- A vehicle's rear wheels hang on a bar that rocks, so that all four wheels touch an uneven floor. This part holds the bar's pivot and stops it at 2° each way.
- Datum: middle of the mounting plane; x along the vehicle, y across, z up.
- The bar is 25 wide in x, 8 thick and 60 long in y. It rocks about an x axis at z 20, on a 4 x 35 mm dowel that turns freely in the bar.
- Two gear motors, 12 wide, hang below the bar and reach in to y ±2.
- The floor plate, 6 thick, has countersunk M3 holes at x ±15.7, y ±7.5.
- A circuit board lies at z 40.
- Load: 12 N through the pivot.
- One per vehicle, 150 a year.

The part has to straddle the bar and leave the space below it free for the motors, so it becomes a portal, milled from 6061. The tunnel runs right through, and a cutter from below leaves its ceiling corners square.

The tunnel is 25.4 mm wide, 0.2 mm a side, so its walls also keep the bar in place along the dowel. The ceiling is the stop. The bridge is 24 mm wide across the vehicle, and at 2° the bar's top rises 12 x tan 2° = 0.42 mm at its edge. The ceiling therefore lies at 24.42 mm, that much above the level bar.

The legs are 6 mm thick, enough for tapped M3 holes 10 mm deep from below. The dowel is pressed into 3.97 mm bores in both legs; it reaches 4.8 mm into each, and 6 N a leg on 4 x 4.8 mm is 0.3 MPa. The top, at 28.5 mm, stays well under the board.

The model, in FreeCAD:

```python
"""Bridge."""

from math import radians, tan
import FreeCAD as App
import Part
from FreeCAD import Vector

M3 = 3
HOLE_DEPTH = 10
PRESS = 0.03
SIDES = [(i, j) for i in (-1, 1) for j in (-1, 1)]
WHEEL_R = 20
AXLE_W = 25
AXLE_SEAT = 8
BASE_TOP = WHEEL_R - AXLE_SEAT
ROCKER_T = 8
PIVOT_D = 4
ROCK = 2
PIVOT_Z = WHEEL_R + AXLE_SEAT + ROCKER_T / 2
TUNNEL, LEG_T, BRIDGE_W, BRIDGE_H, LEG_Y = AXLE_W + 0.4, 6, 24, 28.5, 7.5
BRIDGE_END = TUNNEL / 2 + LEG_T
CEILING = round(PIVOT_Z - BASE_TOP + ROCKER_T / 2 + BRIDGE_W / 2 * tan(radians(ROCK)), 2)
BRIDGE_HOLES = [(i * (TUNNEL + LEG_T) / 2, j * LEG_Y) for i, j in SIDES]

bridge = Part.makeBox(2 * BRIDGE_END, BRIDGE_W, BRIDGE_H, Vector(-BRIDGE_END, -BRIDGE_W / 2, 0))
tunnel = Part.makeBox(TUNNEL, BRIDGE_W, CEILING, Vector(-TUNNEL / 2, -BRIDGE_W / 2, 0))
holes = [Part.makeCylinder(M3 / 2, HOLE_DEPTH, Vector(x, y, 0)) for x, y in BRIDGE_HOLES]
pivot = Part.makeCylinder(
    (PIVOT_D - PRESS) / 2,
    2 * BRIDGE_END + 2,
    Vector(-BRIDGE_END - 1, 0, PIVOT_Z - BASE_TOP),
    Vector(1, 0, 0),
)
bridge = bridge.cut(tunnel).cut(holes + [pivot])

result = bridge
Part.show(result)
```
